The forearm of a gesturing mannequin needs a bracket that straddles the elbow servo and turns with its output.

Put the origin on the elbow axis, y along it, z up. The servo's disc horn has its face at y = −28: 20 mm across, four M3 threads on a 14 mm circle, and a screw head in the centre, 5.6 mm across and 2.4 mm high, that is already fitted. On the other side the pivot is a flanged bearing, 11 mm outside with a 12.5 × 1 mm flange, whose flange lies from y = 27 to 28. The forearm's plastic deck is at z = −42. Fixed parts sweep out to 24 mm from the axis between the two sides. The forearm leaves 66 mm across.

The bracket must slide on from below, with the servo and horn in place. It carries 3.43 N m at stall, and a 30 N sideways push 300 mm below the axis. Make 80 a year.

Sliding on from below is what shapes this part. A closed hole could not pass the screw head in the horn, so the horn cheek has a slot, 5.9 mm wide, open at its end and flared to 9.4 mm at the cheek's round edge. It slides over the head and centres on it. Three M3 screws then hold the horn; at stall each carries 3.43 / (3 × 0.007) = 163 N.

The fork is a U of 2 mm 5052, laser-cut, bent and anodised, which needs no tool of its own. The inside faces are 56 mm apart and the cheeks are 25 mm wide with round ends. The second cheek is reamed for a light press on the bearing, whose flange rests inside.

The bearing floats along its pin, so the horn cheek alone guides the forearm sideways. The 30 N push stresses the base most: it pulls a cheek with 9,000 / 58 = 155 N, 12 mm outside its screw, or about 130 MPa across the hole. Two screws through the base, 34 mm apart, hold the forearm.

CAD program (CadQuery, mm):

```python
"""Elbow fork."""

import cadquery as cq

HORN_PCD = 14  # a disc horn with four M3, of the standard servo
M3_CLEAR = 3.4
SHEET_T = 2
FORK_IN, FORK_R, FORK_BASE, FORK_SCREW, FORK_SLOT, FORK_MOUTH = 28, 12.5, -42, 17, 5.9, 10  # the slot slides over the head of the spline screw
IDLER_D = 11
IDLER_PRESS = 0.01  # the hole is this much smaller than the bearing's outside diameter, for a light press

t = SHEET_T

# the space between the legs, with the inside radius of the bends
channel = (
    cq.Workplane("XY", origin=(0, 0, FORK_BASE + t))
    .box(4 * FORK_R, 2 * FORK_IN, FORK_R - FORK_BASE, centered=(True, True, False))
    .edges("|X and <Z")
    .fillet(t)
)

# round-ended legs and base, bent from one sheet
fork = (
    cq.Workplane("XZ")
    .moveTo(-FORK_R, FORK_BASE)
    .lineTo(FORK_R, FORK_BASE)
    .lineTo(FORK_R, 0)
    .threePointArc((0, FORK_R), (-FORK_R, 0))
    .close()
    .extrude(FORK_IN + t, both=True)
    .edges("|X and <Z")
    .fillet(2 * t)
    .cut(channel)
)

# screw holes in the base
fork = (
    fork.copyWorkplane(cq.Workplane("XY", origin=(0, 0, FORK_BASE)))
    .pushPoints([(0, FORK_SCREW), (0, -FORK_SCREW)])
    .circle(3.9 / 2)
    .cutBlind(t)
)

# horn side: the slot with its flared mouth, and three of the horn's screws
horn_face = cq.Workplane("XZ", origin=(0, -FORK_IN, 0))
fork = (
    fork.copyWorkplane(horn_face)
    .moveTo(FORK_SLOT / 2, 0)
    .lineTo(FORK_SLOT / 2, FORK_R / 2)
    .lineTo(FORK_MOUTH / 2, FORK_R)
    .lineTo(FORK_MOUTH / 2, 2 * FORK_R)
    .lineTo(-FORK_MOUTH / 2, 2 * FORK_R)
    .lineTo(-FORK_MOUTH / 2, FORK_R)
    .lineTo(-FORK_SLOT / 2, FORK_R / 2)
    .lineTo(-FORK_SLOT / 2, 0)
    .threePointArc((0, -FORK_SLOT / 2), (FORK_SLOT / 2, 0))
    .close()
    .cutBlind(t)
)
fork = (
    fork.copyWorkplane(horn_face)
    .pushPoints([(-HORN_PCD / 2, 0), (0, -HORN_PCD / 2), (HORN_PCD / 2, 0)])
    .circle(M3_CLEAR / 2)
    .cutBlind(t)
)

# idler side: the bearing's hole
fork = (
    fork.copyWorkplane(cq.Workplane("XZ", origin=(0, FORK_IN + t, 0)))
    .circle((IDLER_D - IDLER_PRESS) / 2)
    .cutBlind(t + 1)
)

result = fork
```
